Cup that closes a 150 mm dial pressure gauge and hangs on its brass socket. Datum: dial axis, outer back at z 0, y up.

- Socket: 22 mm square, from y −8 downward, back face at z 8; M4 holes at x ±6, y −13 and −56. Heads with washers, 4.1 mm, stay inside z 0
- Stem: axis z 19; 4.2 mm thick rubber ring on a 21.5 mm neck, y −72 to −79, squeezed 10 to 30%
- Pressure tube: crosses x 0 at y 44 to 50, back edge at z 9
- Bezel: 159.4 mm inside; six lugs reach in to 156.6 mm and bear at z 38 after a 20° clockwise twist
- Window gasket: 30° cone, touching at 151 mm diameter, z 41.6
- Burst plug: 18 mm hole, twelve o'clock, z 19
- Hand load: 150 N at top edge or side
- Hosed down; 0.3 kg at most
- 20,000 a year

A hand's 150 N has to reach the socket through a light shell that also carries a bayonet and several seals. I deep draw it from 0.8 mm stainless 304, which stands hosing without a coating. About 0.042 m² of sheet weighs 0.27 kg; 1.5 mm sheet would weigh 0.50 kg.

A rib pressed 7.2 mm into the back seats on the socket and sinks the screw heads 3.1 mm inside z 0. Above y −4 it falls away at 2.5°, so the tube clears it there by about 3 mm instead of 1 mm.

The rim turns outward and down. Its rounded inner shoulder seats the gasket, and its skirt holds six tracks with 1.2 mm ramps that draw the bezel down. The stem collar's 28.4 mm bore leaves 3.45 mm for the ring, an 18% squeeze.

At the socket's end the hand makes 150 N × 80.5 mm = 12 N m. I estimate local peaks above annealed yield there, so the margin rests on cold work and must be tested.

The model, in CadQuery:

```python
"""Case."""

from math import radians, sin, sqrt, tan
import cadquery as cq

SHEET = 0.8
CASE_R, CASE_CORNER = 75, 2.5
COLLAR_D, COLLAR_END, COLLAR_BLEND = 30, 78.4, 1.2
RIB_W, RIB_L, RIB_CORNER, RIB_FLANK, RIB_BLEND = 24, 124, 6, 45, 3.2  # top of the rib across the back, the socket's seat
RIB_KNEE, RIB_FALL = -4, 2.5  # beyond the socket it falls away under the tube, in degrees
FILL_D, FILL_Z = 18, 19
BEZEL_R = 80.5
DEPTH = 50
LUGS, LUG_ANGLE = 6, 18
LUG_Z = 36
LUG_R = 1.4
RIM_R, RIM_Z, SKIRT_Z = 79.5, 42, 35
TWIST, LUG_REACH, TRACK_END, RAMP = 20, 4.8, -3.4, (1, 8)  # in degrees from the closed lug
RAMP_RISE, TRACK_END_R, GAP_R = 1.2, 2, 77.9
CROWN = (RIM_R - CASE_R + SHEET) / 2
GAP = (RAMP[1], TWIST + LUG_REACH)
TRACK_Z = LUG_Z + sqrt((LUG_R + SHEET) ** 2 - (BEZEL_R - RIM_R) ** 2)
STEM_Z = 19
SQUARE = 22
PAD_Z = STEM_Z - SQUARE / 2
MOUNT_X = 6
MOUNT_HOLE = 4.5
CASE_MOUNT_YS = (-13, -56)
CASE_MOUNTS = [(x, y) for y in CASE_MOUNT_YS for x in (-MOUNT_X, MOUNT_X)]


def case_form(inset):
    """The room inside the case's outer (inset 0) or inner (inset SHEET) face, up to the rim."""
    rise = PAD_Z - SHEET
    foot = rise / tan(radians(RIB_FLANK)) + inset * tan(radians(RIB_FLANK / 2))
    outline = cq.Sketch().rect(RIB_W + 2 * foot, RIB_L + 2 * foot).vertices().fillet(RIB_CORNER + foot)
    fall = (
        cq.Workplane("YZ")
        .moveTo(RIB_KNEE, rise)
        .lineTo(RIB_KNEE + RIB_L, rise - RIB_L * tan(radians(RIB_FALL)))
        .lineTo(RIB_KNEE + RIB_L, 2 * rise)
        .close()
        .extrude(RIB_L, both=True)
    )
    rib = (
        cq.Workplane("XY")
        .placeSketch(outline)
        .extrude(rise, taper=90 - RIB_FLANK)
        .cut(fall)
        .edges()
        .filter(lambda e: e.BoundingBox().zmin > 1 and abs(e.Center().y - RIB_KNEE) > 1)
        .fillet(RIB_BLEND + inset)
    )
    form = (
        cq.Workplane("XY")
        .circle(CASE_R - inset)
        .extrude(RIM_Z - CROWN - inset)
        .edges("<Z")
        .fillet(CASE_CORNER - inset)
        .cut(rib)
    )
    rib_foot = form.faces("<Z").val().innerWires()[0].Edges()
    form = form.newObject(rib_foot).fillet(RIB_BLEND + SHEET - inset)
    return form.translate((0, 0, inset))


def drawn_case():
    """The cup with its rim turned over and down."""
    rim = (
        cq.Workplane("XZ")
        .moveTo(CASE_R - SHEET, RIM_Z - CROWN)
        .threePointArc((RIM_R - CROWN, RIM_Z), (RIM_R, RIM_Z - CROWN))
        .lineTo(RIM_R, SKIRT_Z)
        .lineTo(RIM_R - SHEET, SKIRT_Z)
        .lineTo(RIM_R - SHEET, RIM_Z - CROWN)
        .threePointArc((RIM_R - CROWN, RIM_Z - SHEET), (CASE_R, RIM_Z - CROWN))
        .close()
        .revolve(360, (0, 0, 0), (0, 1, 0))
    )
    return case_form(0).cut(case_form(SHEET)).union(rim)


def trimmed_case():
    # cut from the rim for each lug: round stop, land, ramp and entry gap
    stop, land, mouth, last = (RIM_R * sin(radians(a)) for a in (TRACK_END, *RAMP, TWIST))
    gap = (
        cq.Workplane("XZ", origin=(GAP_R, 0, SKIRT_Z))
        .rect(3, DEPTH - SKIRT_Z, centered=False)
        .revolve(GAP[1] - GAP[0], (-GAP_R, 0, 0), (-GAP_R, 1, 0))
        .rotate((0, 0, 0), (0, 0, 1), GAP[0])
    )
    tracks = (
        cq.Workplane("YZ", origin=(CASE_R / 2, 0, 0))
        .moveTo(last, SKIRT_Z - 1)
        .lineTo(mouth, TRACK_Z + RAMP_RISE)
        .lineTo(land, TRACK_Z)
        .lineTo(stop, TRACK_Z)
        .threePointArc((stop - TRACK_END_R, TRACK_Z - TRACK_END_R), (stop, TRACK_Z - 2 * TRACK_END_R))
        .close()
        .extrude(CASE_R)
        .cut(cq.Workplane("XY").circle(CASE_R + 1).extrude(DEPTH))
        .union(gap)
    )
    case = drawn_case()
    for i in range(LUGS):
        case = case.cut(tracks.rotate((0, 0, 0), (0, 0, 1), LUG_ANGLE + i * 360 / LUGS))
    mounts = cq.Workplane("XY").pushPoints(CASE_MOUNTS).circle(MOUNT_HOLE / 2).extrude(DEPTH, both=True)
    fill = cq.Workplane("XZ", origin=(0, CASE_R, FILL_Z)).circle(FILL_D / 2).extrude(2, both=True)
    return case.cut(mounts).cut(fill)


def collar_form(inset):
    """The case's room with the stem collar blended on, to the outer or inner face."""
    stem = cq.Workplane("XZ", origin=(0, 0, STEM_Z)).circle(COLLAR_D / 2 - inset).extrude(COLLAR_END + inset)
    return (
        cq.Workplane("XY")
        .circle(CASE_R - inset)
        .extrude(RIM_Z)
        .union(stem)
        .edges("%BSPLINE")
        .fillet(COLLAR_BLEND + inset)
    )


patch = (
    cq.Workplane("XZ", origin=(0, -COLLAR_END, STEM_Z))
    .circle(COLLAR_D / 2 + COLLAR_BLEND + 0.15)
    .extrude(7, both=True)
)
collar = collar_form(0).cut(collar_form(SHEET)).intersect(patch)
case = trimmed_case().cut(patch).union(collar)

result = case
```
